- Upper housing and carrying handle of a pool robot's swivelling head.
- Datum: swivel axis, z 0 at the lower rim.
- Base: spigot radius 70.25 mm, carrying a 134 × 3 mm O-ring on a 68.25 mm seat from z 2.75; six 2.9 mm screws from below at 61 mm radius, every 60° from 30° off the x axis, each sealed by a 4 × 1.5 mm O-ring against the shell's boss.
- Inside: battery 23 × 44 mm at x 37, top at z 75.5, to be held down through a 3 mm pad; board 54 × 54 mm, centred at x -7, upper face at z 95.6, screws at x -18, y ±23.
- Two 2.5 mm charging pins at x 14, y ±4.3, on a floor at z 109. A C7 mains connector must not reach them.
- Two water contacts at x -31, y ±20.5, z 125.
- A magnetic slide switch on top works a reed switch inside. The switch's housing is held by a 2.9 mm screw from above at x -16.
- A cap covers the handle's upper hollow: seat at z 77, 2.9 mm screw from below at x -135.
- A lens at x -3, on a floor at z 119.5, has a 3.1 mm light guide that runs through the wall toward the board.
- Loads: 0.03 MPa outside pressure; 120 N lift.
- Sun, pool water. 50,000 a year.

The shell must be tight at depth and carry the robot. One ASA moulding does both, so no joint lies between handle and sealed room.

The sealed room opens only downward and draws off one core. Its bore of 70.5 mm radius squeezes the O-ring to 2.25 mm, which is 25%. A lead-in guides the ring, and a roof closes its groove. Outside pressure presses the base against the rim.

The handle is a ridge that runs over the head, with the grip formed by two slides. It is hollowed from above and below to avoid thick sections.

Two ribs end 2 mm above the battery and squeeze the pad by a third. Bosses carry the board. The reed switch has a pocket behind the wall, so the switch needs no opening. Between the charging pins stands a 1.8 mm rib that meets the mains connector's face. The contacts and the light guide pass through close holes, sealed with epoxy.

CAD program (CadQuery, mm):

```python
"""Head shell. Its lower rim lies at z 164 here: take off 164 to get the brief's z."""

import cadquery as cq
import math

WALL = 2.5
DRAFT = 1.0  # degrees
LEAST_DRAFT = 0.6  # on ribs, bosses, bores and deep walls
PILOT, CLEAR, BOSS_D = 2.3, 3.3, 7
RIB_T = 2.3
HEAD_R = 72.5
HEAD_Z = 164
HEAD_DECK_Z = 173
SPINE = [(76.5, 156), (71, 200, 200), (61, 243, 42), (18, 280, 110), (-50, 303, 75), (-145, 255, 27), (-147, 225, 27), (-81, 167, 6), (-80.6, 156)]
SPINE_HALF, SPINE_R = 18.7, 2.8
SHOULDER = [(74.3, 140), (69, 205, 120), (48, 253, 80), (0, 284, 100), (-50, 298.5, 60), (-100, 277), (-100, 140)]
GRIP_WINDOW = [(-12, 277), (-58, 283.5, 25), (-131, 241, 11), (-68, 191, 25), (-12, 191)]
HEAD_PLAN = [(-45.5, 0, 200), (-42, 43, 14), (-5, 43.5, 130), (82, 18)]
HUMP = [(-56, 146), (-20, 208, 24), (24, 208, 26), (64.5, 146)]
HANDLE_RIB, HANDLE_RIB_PITCH = [(-71.5, 160), (-79, 160), (-79.5, 170, 8), (-105, 220), (-71.5, 196)], 8.5
CAP_SCREW_X, CAP_SEAT_Z, CAP_END_X, CAP_T, CHANNEL_HALF = -135, 241, -66, 2.2, 14.3
CAP_TONGUE, BOSS_GUSSET = (-144.2, -142.2, -6, 6), [(-1, 172), (-1, 176.8), (-4, 176.8), (-8, 181), (-8, 172)]
LENS_X, LENS_Z, LENS, GUIDE_D = -3, 283.5, (5, 19.8), 3.1
PORT_X, PORT_Z, PIN_PITCH, PIN_D, PORT_RIB_T = 14, 273, 8.6, 2.5, 1.8
SENSOR_X, SENSOR_Y, SENSOR_Z = -31, 20.5, 289
SWITCH_SCREW_X = -16
SWITCH_SEAT_Z = 295
SLIDER_TRAVEL = 7
SLIDER_Z = 290.5
POCKET_END = -21.5
DETENT_X = -27
PEAK_Y = 12
PEAK_SLOPE = 30
REED, REED_X, REED_Y, REED_Z = (4, 16, 4), -25, 5.5, SLIDER_Z - WALL
SEAL_R = 70.5
SEAL_SEAT_R = 68.25
GROOVE_Z = (166.75, HEAD_DECK_Z - WALL)
SEAL_LEAD = 1.5
CHAMBER_Z = 163.5
CHAMBER_SCREWS = [(61 * math.cos(math.radians(a)), 61 * math.sin(math.radians(a))) for a in range(30, 360, 60)]
PACK = (23, 44, 76)
PACK_RIBS_X = (33, 41)
PAD_T = 3
BOARD_X = -7
BOARD_Z = 259.6
BOARD_HOLES = [(-11, -23), (-11, 23)]
AXES = {"x": cq.Vector(1, 0, 0), "y": cq.Vector(0, 1, 0), "z": cq.Vector(0, 0, 1)}


def slope(degrees):
    return math.tan(math.radians(degrees))


def outline(points, axis, at, grow=0.0):
    """A closed wire square to the axis through corners (u, v, radius), moved outward by grow."""
    spot = lambda c: cq.Vector(*{"x": (at, c.real, c.imag), "y": (c.real, at, c.imag), "z": (c.real, c.imag, at)}[axis])
    p = [complex(*q[:2]) for q in points]
    hand = math.copysign(1, sum((p[i - 1].conjugate() * p[i]).imag for i in range(len(p))))
    marks = []
    for i, q in enumerate(points):
        a, b = p[i] - p[i - 1], p[(i + 1) % len(p)] - p[i]
        a, b = a / abs(a), b / abs(b)
        turn = b / a
        half = math.atan2(turn.imag, turn.real) / 2
        out, convex = -1j * hand * (a + b) / abs(a + b), math.copysign(1, half * hand)
        corner = p[i] + out * grow / math.cos(half)
        r = max(q[2] + convex * grow, 0.2) if len(q) > 2 and q[2] else 0
        leg = r * abs(math.tan(half))
        marks.append((corner - a * leg, corner - convex * out * r * (1 / math.cos(half) - 1), corner + b * leg, r))
    edges = []
    for (start, middle, end, r), following in zip(marks, marks[1:] + marks[:1]):
        if r:
            edges.append(cq.Edge.makeThreePointArc(spot(start), spot(middle), spot(end)))
        edges.append(cq.Edge.makeLine(spot(end), spot(following[0])))
    return cq.Wire.assembleEdges(edges)


def rect(u0, u1, v0, v1, r=0.0):
    return [(u0, v0, r), (u1, v0, r), (u1, v1, r), (u0, v1, r)]


def about_u(half):
    """The whole of an outline that is symmetric about its u axis."""
    return half + [(q[0], -q[1], *q[2:]) for q in half[::-1] if q[1]]


def about_v(half):
    """The whole of an outline that is symmetric about its v axis."""
    return half + [(-q[0], *q[1:]) for q in half[::-1] if q[0]]


def lofted(points, axis, stages, ruled=True):
    """A loft through one outline at stages (place along the axis, growth)."""
    return cq.Workplane(obj=cq.Solid.makeLoft([outline(points, axis, at, grow) for at, grow in stages], ruled))


def prism(points, axis, a, b, grow=0.0):
    face = cq.Face.makeFromWires(outline(points, axis, a, grow))
    return cq.Workplane(obj=cq.Solid.extrudeLinear(face, AXES[axis] * (b - a)))


def drawn(points, axis, a, b, grow=0.0, draft=DRAFT):
    """A prism that narrows from a toward b by its draft."""
    return lofted(points, axis, [(a, grow), (b, grow - abs(b - a) * slope(draft))])


def box(x0, x1, y0, y1, z0, z1):
    return cq.Workplane(origin=(x0, y0, z0)).box(x1 - x0, y1 - y0, z1 - z0, centered=False)


def rod(d, a, b, u=0.0, v=0.0, draft=0.0):
    """An upright cylinder from a to b; with draft it narrows toward b."""
    origin, direction = cq.Vector(u, v, a), cq.Vector(0, 0, math.copysign(1, b - a))
    length = abs(b - a)
    if draft:
        return cq.Workplane(obj=cq.Solid.makeCone(d / 2, d / 2 - length * slope(draft), length, origin, direction))
    return cq.Workplane(obj=cq.Solid.makeCylinder(d / 2, length, origin, direction))


def turned(points):
    """Corners (radius, z, corner radius), revolved about Z."""
    face = cq.Face.makeFromWires(outline(points, "y", 0))
    return cq.Workplane(obj=cq.Solid.revolve(face, 360.0, cq.Vector(0, 0, 0), cq.Vector(0, 0, 1)))


def rib(x0, x1, y0, y1, foot, top):
    """A rib or blade that narrows from its foot to its top."""
    return drawn(rect(x0, x1, y0, y1), "z", foot, top, draft=LEAST_DRAFT)


def boss(root, face, x, y, d=BOSS_D):
    return rod(d, root, face, x, y, LEAST_DRAFT)


def pilot(mouth, floor, x, y):
    """A cored hole for a 2.9 tapping screw."""
    return rod(PILOT + 0.1, mouth, floor, x, y, 0.55)


def creases(solid, degrees):
    """The edges at which two faces meet at more than this angle."""
    normals = {}
    for face in solid.Faces():
        for edge in face.Edges():
            normals.setdefault(edge, []).append(face.normalAt(edge.positionAt(0.5)))
    return [edge for edge, pair in normals.items() if len(pair) == 2 and math.degrees(pair[0].getAngle(pair[1])) > degrees]


def bodies(*parts):
    """Several bodies on one stack, to be joined or cut together."""
    return cq.Workplane().newObject([body for part in parts for body in part.vals()])


def around(shape, angles):
    return bodies(*(shape.rotate((0, 0, 0), (0, 0, 1), a) for a in angles))


def both_sides(shape):
    return bodies(shape, shape.mirror("XZ"))


def spine(t):
    """The ridge that runs over the head and on round the handle."""
    slab = prism(SPINE, "y", -25, 25, -t).intersect(drawn(rect(-200, 200, -SPINE_HALF, SPINE_HALF), "z", 150 - t, 310, -t, 0.68))
    if t:
        return slab
    edges = slab.edges().filter(lambda e: abs(e.positionAt(0.5).y) > 10 and e.positionAt(0.5).z > 157).vals()
    return cq.Workplane(obj=slab.val().fillet(SPINE_R, edges))


def grip_window(t):
    half = [(0, 0, 1), (6, 0.5, 1.02), (11, 1.8, 1.08), (15, 4.2, 1.24), (18, 7.3, 1.5), (20, 10, 1.7)]
    return lofted(GRIP_WINDOW, "y", [(y * s, grow + k * t) for s, rows in ((-1, half[:0:-1]), (1, half)) for y, grow, k in rows], False)


def drum(t):
    """The round foot of the head, with a hump on either side."""
    hump = drawn(HUMP, "y", 20, 76, 3.4 - t * 1.06, 19)
    side = turned([(0, 150), (HEAD_R + 0.2 - t, 150), (HEAD_R - t, 170, 150), (HEAD_R - 3.2 - t, 215), (0, 215)])
    whole = box(-90, 90, -90, 90, 151, HEAD_DECK_Z - t).union(both_sides(hump)).intersect(side).solids().first()
    if t:
        return whole
    edges = [e for e in creases(whole.val(), 10) if e.positionAt(0.5).z > 160]
    return cq.Workplane(obj=whole.val().fillet(2, edges))


def head_tower(t):
    """The tall middle of the head, with its shoulders and scallops."""
    tower = drawn(about_u(HEAD_PLAN), "z", 156, 305, 0.4 - t, 3)
    shoulders = lofted(SHOULDER, "y", [(-48, -13 - 1.08 * t), (-14, -1.08 * t), (14, -1.08 * t), (48, -13 - 1.08 * t)])
    scallops = prism(about_v([(12.5, 317), (52, 203.5), (52, 130)]), "x", -80, 100, -t)
    whole = tower.intersect(shoulders).intersect(scallops).intersect(box(-90, 90, -60, 60, 161, 310)).solids().first()
    if t:
        return whole
    edges = [e for e in creases(whole.val(), 30) if e.positionAt(0.5).z > 170 and abs(e.positionAt(0.5).y) > 12]
    return cq.Workplane(obj=whole.val().fillet(2.5, edges))


def head_room(t):
    """The sealed room in the head: all of it draws downward."""
    ridge = spine(t)
    saddle = ridge.intersect(box(-80, -20, -30, 30, 150, 205)).cut(grip_window(t))
    front = ridge.intersect(drawn(rect(-34, 100, -30, 30), "z", 150, 310, WALL - t))
    return (
        drum(t)
        .union(bodies(head_tower(t), front, saddle))
        .intersect(rod(2 * (SEAL_SEAT_R + 0.5 + WALL - t), 155, 310, draft=LEAST_DRAFT))
        .cut(head_pockets(t))
    )


def head_pockets(t):
    """The pockets in the head's outer face, or with t the wall behind them."""
    slider = drawn(rect(-75, POCKET_END, -CHANNEL_HALF, CHANNEL_HALF, 1.5), "z", 305, SLIDER_Z - t, 0.2 + 1.3 * t)
    lens = drawn(lens_outline(), "z", 295, LENS_Z - t, 0.3 + t)
    port = drawn(rect(PORT_X - 4.6, PORT_X + 4.6, -8.6, 8.6, 3), "z", 290, PORT_Z - 1.3 * t, 0.3 + t)
    key = drawn(rect(PORT_X, 30, -1.6, 1.6), "z", 290, PORT_Z - 1.3 * t, 0.3 + t)
    notch = drawn(rect(55, 75, -5.5, 5.5, 3), "z", 262, 235 - t, 0.4 + t)
    slot = drawn(rect(-2.8, 2.8, 59, 80, 2), "z", 210, 178.5 - t, 0.4 + t)
    return bodies(slider, lens, port.union(key), notch, both_sides(slot))


def handle_channels():
    """The two hollows of the handle: the upper under the cap, the lower open downward."""
    wall = grip_window(WALL)
    upper = (
        drawn(rect(-160, -38, -CHANNEL_HALF - 0.1, CHANNEL_HALF + 0.1), "z", 305, CAP_SEAT_Z, draft=0.55)
        .cut(wall)
        .cut(box(-125, -30, -20, 20, 200, 243))
    )
    lower = (
        drawn(rect(-160, -60, -SPINE_HALF + 2.6, SPINE_HALF - 2.6), "z", 150, CAP_SEAT_Z - WALL, draft=0.68)
        .cut(wall)
        .cut(rod(2 * HEAD_R + 2.4, 215, 149, draft=LEAST_DRAFT))
    )
    return [cq.Workplane(obj=max(channel.solids().vals(), key=lambda s: s.Volume())) for channel in (upper, lower)]


def seam_notches():
    """The notches that drain the seam outside the O-ring."""
    return around(prism(rect(-2.6, 2.6, 160, HEAD_Z + SEAL_LEAD, 1), "x", 66.7, 80), (0, 45, 135, 225, 315))


def lens_outline():
    return rect(LENS_X - LENS[0] / 2, LENS_X + LENS[0] / 2, -LENS[1] / 2, LENS[1] / 2, 2.3)


upper, lower = handle_channels()
open_bosses = [(x, y) for x, y in CHAMBER_SCREWS if abs(x) > 1]  # the other two lie under the humps
handle_rib = prism(HANDLE_RIB, "y", -2, 2).intersect(drawn(rect(-120, -60, -RIB_T / 2, RIB_T / 2), "z", 215, 158, draft=0.55))
bridge = drawn(rect(CAP_END_X - 3.5, CAP_END_X - 1.5, -15.5, 15.5), "z", 275, 300).intersect(prism(SPINE, "y", -20, 20, -CAP_T - 0.1))
detent = about_v([(0, PEAK_Y, 0.5), (SLIDER_TRAVEL / 2 + 2, PEAK_Y + (SLIDER_TRAVEL / 2 + 2) * slope(PEAK_SLOPE))])
gland = [(SEAL_SEAT_R - 1, HEAD_Z - 1), (SEAL_R + 1.15, HEAD_Z - 1), (SEAL_R + 0.03, HEAD_Z + SEAL_LEAD), (SEAL_R - 0.02, GROOVE_Z[1]), (SEAL_SEAT_R - 1, GROOVE_Z[1])]
reed = rect(REED_X - REED[0] / 2, REED_X + REED[0] / 2, REED_Y - REED[1] / 2, REED_Y + REED[1] / 2)
gusset = (
    prism(BOSS_GUSSET, "x", -2, 2)
    .intersect(rib(-1, 1, -10, 0, 171, 182))
    .rotate((0, 0, 0), (0, 0, 1), -16)
    .translate((*CHAMBER_SCREWS[0], 0))
)
slots = [outline([(a, 10 + g), (c, 10 + g), (c, 16 - g), (b, 16 - g)], "z", z) for z, a, b, c, g in ((HEAD_Z - 1, 71.3, 70.2, 73.4, 0), (180, 71.45, 70.45, 72.45, 0.3))]

shell = (
    spine(0)
    .cut(grip_window(0))
    .union(bodies(drum(0), head_tower(0), *(rod(9.5, 170, 177, x, y, 8) for x, y in open_bosses)))
    .union(both_sides(gusset))
    .cut(bodies(upper, lower))
    .cut(head_room(WALL))
    # Ribs at the foot of the handle, and the bridge that carries the handle cap
    .union(bodies(*(one.cut(grip_window(1.2)) for one in (*(handle_rib.translate((0, k * HANDLE_RIB_PITCH, 0)) for k in (-1, 0, 1)), bridge))))
    # The O-ring's bore, with its lead-in, and the roof that closes its groove all round
    .cut(turned(gland))
    # The ribs that press the battery down, and the pocket of the reed switch
    .union(bodies(*(rib(x - 1, x + 1, -12, 12, 270, CHAMBER_Z + PACK[2] + PAD_T - 1).intersect(head_room(WALL / 2)) for x in PACK_RIBS_X)))
    .union(drawn(reed, "z", REED_Z + 1, REED_Z - 3.5, 1.7).cut(drawn(reed, "z", REED_Z - 4, REED_Z + 2, 0.2)))
    # Bosses for the chamber base, the board, the switch housing and the water sensors
    .union(bodies(*(boss(171.5 if (x, y) in open_bosses else 177, 160, x, y, 9.2) for x, y in CHAMBER_SCREWS)))
    .union(bodies(*(boss(284, BOARD_Z, BOARD_X + x, y, 6.8).intersect(head_tower(1.2)) for x, y in BOARD_HOLES)))
    .union(bodies(rod(BOSS_D, 289.5, 282.4, SWITCH_SCREW_X, 0, DRAFT), rod(BOSS_D, 286, SWITCH_SEAT_Z - 2, SWITCH_SCREW_X, 0, DRAFT)))
    .union(
        bodies(
            both_sides(rod(5.6, 286, SENSOR_Z, SENSOR_X, SENSOR_Y, DRAFT)),
            both_sides(rod(6.5, 292, 282, SENSOR_X, SENSOR_Y - 0.6, DRAFT).intersect(head_tower(1.2))),
        )
    )
    .cut(head_pockets(0))
    # The rib between the charging pins keeps a mains plug (IEC 60320 C7) off them.
    .union(rib(PORT_X - 5.5, PORT_X + 3.5, -PORT_RIB_T / 2, PORT_RIB_T / 2, PORT_Z - 1, 285).intersect(spine(0.4)))
    # The rails on which the slider runs, and the peaks between its two stops
    .union(both_sides(rib(-68, -37, 5.6, 7.4, 276, SLIDER_Z).cut(grip_window(1.2))))
    .union(both_sides(prism([(DETENT_X - SLIDER_TRAVEL / 2 + u, v, *r) for u, v, *r in detent], "z", SLIDER_Z - 0.5, SLIDER_Z + 2)))
    # Screw holes
    .cut(bodies(*(pilot(HEAD_Z - 5, 174.5, x, y) for x, y in CHAMBER_SCREWS)))
    .cut(bodies(*(pilot(BOARD_Z, 275, BOARD_X + x, y) for x, y in BOARD_HOLES), pilot(SWITCH_SEAT_Z, 284.5, SWITCH_SCREW_X, 0)))
    .cut(rod(CLEAR, CAP_SEAT_Z, CAP_SEAT_Z - 2 * WALL, CAP_SCREW_X, 0))
    .cut(prism(rect(*CAP_TONGUE), "z", CAP_SEAT_Z, CAP_SEAT_Z - WALL - 0.1, 0.2))
    # The contacts and the light guide are sealed into the wall with epoxy.
    .cut(both_sides(rod(4.7, 296, SENSOR_Z, SENSOR_X, SENSOR_Y, DRAFT)))
    .cut(bodies(*(both_sides(rod(PIN_D + 0.2, z, z - 8, x, y)) for x, y, z in ((PORT_X, PIN_PITCH / 2, PORT_Z), (SENSOR_X, SENSOR_Y, SENSOR_Z)))))
    .cut(rod(GUIDE_D + 0.1, LENS_Z, LENS_Z - 5.5, LENS_X, 0))
    .cut(seam_notches())
    # The slots that core out the foot of the ridge
    .cut(both_sides(cq.Workplane(obj=cq.Solid.makeLoft(slots, True))))
    .cut(box(-160, 100, -100, 100, 140, HEAD_Z))
)

result = shell
```
